Sample boxes of 220 x 280 mm stand on this see-through shelf in a drying cabinet, and vapour must pass down through it. It slides in two rails with 5 mm high grooves, symmetrical about the centreline: groove backs 256 mm apart, lower ledges 243 mm, upper lips 245 mm. Measured forwards from the rear stop, a pair of post lips 244 mm apart, the rails run from 5 to 329 mm; their front 8 mm carries noses on the ledges, 234 mm apart. A door fitting limits the closed shelf to 334 mm. It carries 100 N spread evenly, must draw out at least 140 mm to a stop without tipping, and must then come right out by hand for washing. Make 12,000 a year.

Sag, not strength, governs. A plain 3 mm deck would bend 12 mm under 100 N. Ten cross ribs, 2.5 mm wide and 5 mm deep, cut that to about 3 mm, at some 7 MPa (an estimated 15 drawn out). Ribs, stops and holes come in one shot, so I injection-mould it in clear polycarbonate.

The deck is 254.8 x 320 mm, which leaves 0.6 mm a side in the grooves. Narrow runners, 0.4 mm high, carry the edges, and chamfered rear corners lead them in.

Two teeth underneath, 161 mm from the rear edge, meet the noses after 160 mm of travel. Their steep front stops the shelf, and their sloped rear rides over the noses on the way in. Raised tails at the back leave 0.6 mm under the upper lips, so the drawn shelf hardly tilts. Lifting the front frees the teeth.

Thirty-six 10 mm holes between the ribs pass the vapour. On a flat deck a 220 x 280 mm box, wherever it stood, would leave only four holes' worth open, some 310 of 2,830 mm². So the deck has pips 3 mm high and 5 mm across, four over each of the eight inner cross ribs, 30 and 90 mm either side of the centreline. They open a gap of about 3,000 mm² round the box's foot, so that vapour reaches all the holes.

The part in CadQuery (millimetres):

```python
"""Shelf. A vented deck on z = 0 with ribs below; it slides on runners under its side edges. 10 kg stresses it to 7 MPa, and bends it by 3 mm.
Two teeth ride in over the rails' noses, and stop it half drawn; two raised tails keep it from tipping. Lifted at the front, it comes right out.
The origin is at the middle of the shelf, and +y points to the rear: the rear edge, at y = 160, meets the rear stop."""

import math

import cadquery as cq

WIDTH = 304
DEPTH = 375
DRAFT = 0.5
TUBE = 20
WALL, CHANNEL = 1.5, 6
GLAZING = CHANNEL + 2 * WALL
DOOR_GAP = 3
SPAN_X = WIDTH - 2 * TUBE
WEB = 2
RAIL_L = 324
RAIL_BACK = 2
GROOVE = 5
SHELF_D, DECK, SHELF_RIB, LONG_RIB, SHELF_RIB_H, TONGUE, SHELF_PLAY = 320, 3, 2.5, 3.5, 5, 12, 0.6
SHELF_W = SPAN_X - 2 * (WEB + RAIL_BACK + SHELF_PLAY)
SHELF_LEAD, RUNNER_W, RUNNER_H, TAIL_L = (3, 12), 2, 0.4, 10  # the rear corners' lead-in, the runners under the tongues and the tails on them
SHELF_LIFT = GROOVE - DECK - RUNNER_H
SHELF_OUT = 160
NOSE_L = 8
TOOTH_L = 10
TOOTH_W = 4.5
TOOTH_H = 1.2
VENT, VENT_X, VENT_ROWS, VENT_PITCH = 10, (-93, -28, 28, 93), 9, 35
PIP_D, PIP_H, PIP_COLUMNS, PIP_PITCH = 5, 3, 4, 60  # pips over the inner cross ribs hold a box clear of the vents
DOOR_FRONT, BACK = -DEPTH / 2, DEPTH / 2
DOOR_BACK = DOOR_FRONT + TUBE
FRONT = DOOR_BACK + DOOR_GAP
MID_Y = (FRONT + BACK) / 2
SHELF_Y = BACK - GLAZING - SHELF_D / 2  # home against the rear posts' lips
TOOTH_Y = MID_Y - RAIL_L / 2 + NOSE_L + SHELF_OUT - SHELF_Y

ribbed = SHELF_W - 2 * TONGUE
bay = (ribbed - 3 * LONG_RIB) / 2

x, y = SHELF_W / 2, SHELF_D / 2
lead_x, lead_y = SHELF_LEAD
deck = (
    cq.Sketch()
    .polygon([(-x, -y), (x, -y), (x, y - lead_y), (x - lead_x, y), (lead_x - x, y), (-x, y - lead_y), (-x, -y)])
    .vertices()
    .fillet(1.5)
)
shelf = cq.Workplane("XY").placeSketch(deck).extrude(DECK, taper=2 * DRAFT)

runners = (
    cq.Workplane("XY")
    .rarray(SHELF_W - 1.5 * RUNNER_W, 1, 2, 1)
    .slot2D(SHELF_D - 2 * lead_y, RUNNER_W, 90)
    .extrude(-RUNNER_H)
)

tail_h = SHELF_LIFT - SHELF_PLAY
tail_run = tail_h / math.tan(math.radians(20))
tail_back = SHELF_D / 2 - lead_y
tail = (
    cq.Workplane("YZ", origin=((SHELF_W - RUNNER_W) / 2, 0, 0))
    .polyline([
        (tail_back - TAIL_L, DECK),
        (tail_back, DECK),
        (tail_back - tail_run, DECK + tail_h),
        (tail_back - TAIL_L + tail_run, DECK + tail_h),
    ])
    .close()
    .extrude(-2 * RUNNER_W)
)

teeth = (
    cq.Workplane("YZ")
    .polyline([
        (TOOTH_Y, 0),
        (TOOTH_Y, -RUNNER_H - TOOTH_H),
        (TOOTH_Y + TOOTH_L / 4, -RUNNER_H - TOOTH_H),
        (TOOTH_Y + TOOTH_L, 0),
    ])
    .close()
    .extrude(ribbed / 2 + TOOTH_W, both=True)
)

rib_outline = cq.Sketch().rect(ribbed, VENT_ROWS * VENT_PITCH + SHELF_RIB).vertices().fillet(2)
ribs = cq.Workplane("XY").placeSketch(rib_outline).extrude(-SHELF_RIB_H, taper=2 * DRAFT)

bays = (
    cq.Sketch()
    .rarray(bay + LONG_RIB, VENT_PITCH, 2, VENT_ROWS)
    .rect(bay, VENT_PITCH - SHELF_RIB)
    .reset()
    .vertices()
    .fillet(1)
)
pockets = (
    cq.Workplane("XY", origin=(0, 0, -SHELF_RIB_H))
    .placeSketch(bays)
    .extrude(SHELF_RIB_H, taper=2 * DRAFT)
    .faces(">Z")
    .edges()
    .fillet(0.8)
)

vents = (
    cq.Workplane("XY")
    .pushPoints([(vx, (row - (VENT_ROWS - 1) / 2) * VENT_PITCH) for vx in VENT_X for row in range(VENT_ROWS)])
    .circle(VENT / 2)
    .extrude(DECK, taper=2 * DRAFT)
)

pips = (
    cq.Workplane("XY", origin=(0, 0, DECK))
    .rarray(PIP_PITCH, VENT_PITCH, PIP_COLUMNS, VENT_ROWS - 1)
    .circle(PIP_D / 2)
    .extrude(PIP_H, taper=2 * DRAFT)
)

result = (
    shelf.union(runners)
    .union(tail)
    .union(tail.mirror("YZ"))
    .union(teeth)
    .union(ribs)
    .union(pips)
    .cut(pockets)
    .cut(vents)
)
```
